A small brushless motor in an AGV wheel drive needs a front end piece that centres its rotor to the gearbox and its body to both; 400 a year. From the gearbox flange's face, positive toward the motor, the flange has a 50 mm bore, the front bearing (15 x 28 x 7 mm) lies from -1 to 6 and is pushed toward the gearbox by a light spring, the winding, 46.8 mm across, begins at 9.5, and the 60 mm square motor body starts at 12 with a 52 mm bore. Four M4 bolts on a 70 mm circle at 45 degrees pass through to the flange, and beside the motor's corners an 8.5 mm screw head on each corner of a 64 mm square must stay reachable with a straight key.

Three fits on one axis decide this part: gearbox pilot, bearing seat and body spigot. I mill it from 6061 and cut all three in one set-up, reaching the pilot under the flange with a slot cutter.

The flange is 60 mm square and 12 mm thick. Its corners are bevelled 4 mm: the bevel then passes 5.7 mm from each screw's axis and clears the 4.25 mm head radius, while a square corner would overlap the head's edge.

The pilot is 49.96 mm in diameter and 3 mm long; the rear spigot is 51.96 mm and 2 mm long. The bearing sits in a 28 mm bore against a 2 mm lip with a 24 mm hole, which takes the spring's push and lets the shaft through. Behind the bearing, a 49 mm chamber leaves 3 mm in front of the winding and 1.1 mm round it.

CAD program (OpenSCAD, mm):

```openscad
// Front shield. z = 0 is the gearbox flange's face, and z points to the motor; on the scale of the *_Y values that face is at 78.

$fn = 96;
eps = 0.01;

LEAD = 0.5;  // lead-in chamfer on seats, spigots and shaft ends
SPIGOT_PLAY = 0.04;  // off a milled spigot
CLEARANCE = 4.5;  // M4
NOSE_D = 50;  // 60 frame: 50 pilot, four holes on a 70 circle
FLANGE_PCD = 70;
MOTOR_Y = 78;
B6902 = [15, 28, 7];
MOTOR = 60;
MOTOR_BEVEL = 4;
BODY_Y = 90;
PILOT_L = 3;
SPIGOT_L = 2;
BODY_LIP_D = 52;  // the motor body's bore
FRONT_ROOM_D = 49;  // the chamber round the winding
FRONT_ROOM = 5.5;
FRONT_BEARING_Y = 77;
FRONT_LIP_D = 24;

FRONT_SHIELD_T = BODY_Y - MOTOR_Y;

// A rectangle with its corners cut off, counter-clockwise.
module bevelled(width, height, bevel) {
    x = width / 2;
    y = height / 2;
    polygon([
        [x, y - bevel], [x - bevel, y], [bevel - x, y], [-x, y - bevel],
        [-x, bevel - y], [bevel - x, -y], [x - bevel, -y], [x, bevel - y]
    ]);
}

module blind(d, depth) {
    translate([0, 0, -depth])
        cylinder(d = d, h = depth + eps);
}

// A bore with its lead-in.
module seat(d, depth) {
    rotate_extrude()
        polygon([
            [0, -depth], [d / 2, -depth], [d / 2, -LEAD],
            [d / 2 + LEAD + eps, eps], [0, eps]
        ]);
}

module spigot(d, length) {
    rotate_extrude()
        polygon([
            [0, -eps], [d / 2, -eps], [d / 2, length - LEAD],
            [d / 2 - LEAD, length], [0, length]
        ]);
}

module motor_frame() {
    difference() {
        bevelled(MOTOR, MOTOR, MOTOR_BEVEL);
        for (a = [45 : 90 : 315])
            rotate(a)
                translate([FLANGE_PCD / 2, 0])
                    circle(d = CLEARANCE);
    }
}

difference() {
    union() {
        linear_extrude(FRONT_SHIELD_T)
            motor_frame();
        mirror([0, 0, 1])
            spigot(NOSE_D - SPIGOT_PLAY, PILOT_L);
        translate([0, 0, FRONT_SHIELD_T])
            spigot(BODY_LIP_D - SPIGOT_PLAY, SPIGOT_L);
    }
    translate([0, 0, FRONT_SHIELD_T + SPIGOT_L])
        blind(FRONT_ROOM_D, FRONT_ROOM + SPIGOT_L);
    translate([0, 0, FRONT_SHIELD_T - FRONT_ROOM])
        seat(B6902[1], BODY_Y - FRONT_ROOM - FRONT_BEARING_Y);
    translate([0, 0, -PILOT_L - eps])
        cylinder(d = FRONT_LIP_D, h = PILOT_L + FRONT_SHIELD_T);
}
```
